At the tail of a spaceship-styled toy drone, this visible end piece lets mist out, closes the water tank behind a soft seal and holds a lamp. Use the seal's outer face as datum, with distances aft or forward of it. The seal is 17.7 mm across, with a lip at a radius of 7.8 mm that stands 0.25 mm proud and must be pressed flat. Mist comes from the domed middle of the disc inside it, about 4.2 mm across. The tank's flange is 9.65 mm in radius. Its two screw lugs, 3.8 mm high, lie 13.2 mm to each side with faces 1.6 mm forward, for 1.4 mm screws with 2.7 mm heads. A 3 mm LED with a 3.8 mm flange sits 11.4 mm below the axis and shines aft. The disc-shaped craft ends 9.8 mm aft of the datum, and nothing may stick out beyond it. It gets wet, and may be dropped from 1 m. The yearly number is 100,000.

One piece can be grille, clamp and lamp holder if it is injection moulded, and PP stands the wet. I part the mould at the grille, so the mouth and the skirt each taper away from it.

The grille is 0.8 mm thick and open to a radius of 7.4 mm, so the seal's lip at 7.8 mm lands on solid plastic. Four bars, 1.4 mm wide, hold a ring with a 4.4 mm hole, which leaves the middle of the spray free and keeps fingers off the disc.

Ahead of it a 9 mm skirt slides over the tank's flange with about 0.2 mm to spare, slotted for the lugs. The ears are 2.4 mm thick, and their front faces meet the lugs 1.6 mm forward. The screws therefore stop on plastic, and the seal is squeezed by a set amount however hard they are driven.

The lamp presses into a 2.92 mm hole in a lug below. The fluted mouth ends 4.8 mm aft, well inside the craft's edge.

The part in CadQuery (millimetres):

```python
"""Nozzle. The seal's outer face is z = 0; z points aft and y up."""

from math import radians, tan
import cadquery as cq

DRAFT = 1.5
PIN_DRAFT = 0.6
GAP = 0.15  # between mouldings that slip together
CLEAR_D = 1.6
WELL_D = 3.2
POST_D = 4.6
SEAT = 0.8
NOZZLE_R, NOZZLE_WALL, MOUTH_L, SKIRT_L, FLUTES = 10.9, 1, 4.8, 9, 14
GRILLE_T, WINDOW_R, GRILLE_BAR, GRILLE_RING = 0.8, 7.4, 1.4, (2.2, 3.3)
BAR_NOTCH_R, BAR_NOTCH = 6.2, (1.1, 0.2)
LUG_X, LUG_T = 13.2, 2.4
LAMP_D, LAMP_DROP, LAMP_LUG_D, LAMP_Z = 3, 11.4, 5.2, 0.2


def rise(run, angle):
    return run * tan(radians(angle))


def post(d, root, tip, angle=PIN_DRAFT):
    """A round feature along z that is d across at its tip and widens toward its root."""
    length = abs(tip - root)
    return cq.Solid.makeCone(
        d / 2 + rise(length, angle), d / 2, length, cq.Vector(0, 0, root), cq.Vector(0, 0, tip - root)
    )


def make_nozzle():
    bore = NOZZLE_R - NOZZLE_WALL
    mouth, skirt = rise(MOUTH_L, DRAFT), rise(SKIRT_L, PIN_DRAFT)
    nozzle = (
        cq.Workplane("XZ")
        .polyline([
            (0, 0),
            (bore - skirt, 0),
            (bore, -SKIRT_L),
            (NOZZLE_R - skirt, -SKIRT_L),
            (NOZZLE_R, 0),
            (NOZZLE_R - mouth, MOUTH_L),
            (bore, MOUTH_L),
            (bore - 0.6, GRILLE_T),
            (0, GRILLE_T),
        ])
        .close()
        .revolve(360, (0, 0, 0), (0, 1, 0))
    )

    flutes = cq.Workplane("XY").polarArray(NOZZLE_R + 0.9, 90, 360, FLUTES)
    nozzle = nozzle.cut(flutes.eachpoint(post(2.3, -SKIRT_L, 0)))
    nozzle = nozzle.cut(flutes.eachpoint(post(2.3, MOUTH_L, 0, DRAFT)))

    window = (
        cq.Sketch()
        .circle(WINDOW_R)
        .rect(GRILLE_BAR, 2 * NOZZLE_R, mode="s")
        .rect(2 * NOZZLE_R, GRILLE_BAR, mode="s")
        .circle(GRILLE_RING[1], mode="s")
        .circle(GRILLE_RING[0])
    )
    nozzle = nozzle.cut(cq.Workplane("XY").placeSketch(window).extrude(GRILLE_T))
    notches = (
        cq.Workplane("XY", origin=(0, 0, GRILLE_T))
        .polarArray(BAR_NOTCH_R, 0, 360, 4)
        .rect(BAR_NOTCH[0], GRILLE_BAR + 0.2)
        .extrude(-BAR_NOTCH[1])
    )
    nozzle = nozzle.cut(notches)

    # ears for the screws, and slots for the tank's lugs
    slots = (
        cq.Workplane("XY", origin=(0, 0, -SKIRT_L))
        .pushPoints([(-NOZZLE_R, 0), (NOZZLE_R, 0)])
        .rect(POST_D + 1, POST_D + 2 * GAP + 0.3)
        .extrude(SKIRT_L + GRILLE_T - LUG_T, taper=DRAFT)
    )
    ears = (
        cq.Workplane("XY", origin=(0, 0, GRILLE_T - LUG_T))
        .pushPoints([(-LUG_X, 0), (LUG_X, 0)])
        .circle(POST_D / 2)
        .extrude(LUG_T)
        .pushPoints([(-NOZZLE_R - 0.5, 0), (NOZZLE_R + 0.5, 0)])
        .rect(2, WELL_D)
        .extrude(LUG_T)
    )
    screws = cq.Workplane("XY").pushPoints([(-LUG_X, 0), (LUG_X, 0)])
    nozzle = (
        nozzle.cut(slots)
        .union(ears)
        .cut(screws.eachpoint(post(WELL_D, GRILLE_T, GRILLE_T - LUG_T + SEAT)))
        .cut(screws.eachpoint(post(CLEAR_D, GRILLE_T, GRILLE_T - LUG_T)))
    )

    # lug for a 3 mm lamp, and a slot for its flange and the leads
    lamp = cq.Workplane("XY").pushPoints([(0, -LAMP_DROP)])
    return (
        nozzle.union(lamp.eachpoint(post(LAMP_LUG_D, 0, MOUTH_L, DRAFT)))
        .cut(lamp.eachpoint(post(4, -SKIRT_L, LAMP_Z + 1)))
        .cut(lamp.circle(LAMP_D / 2 - 0.04).extrude(SKIRT_L + 1, both=True))
    )


result = make_nozzle()
```
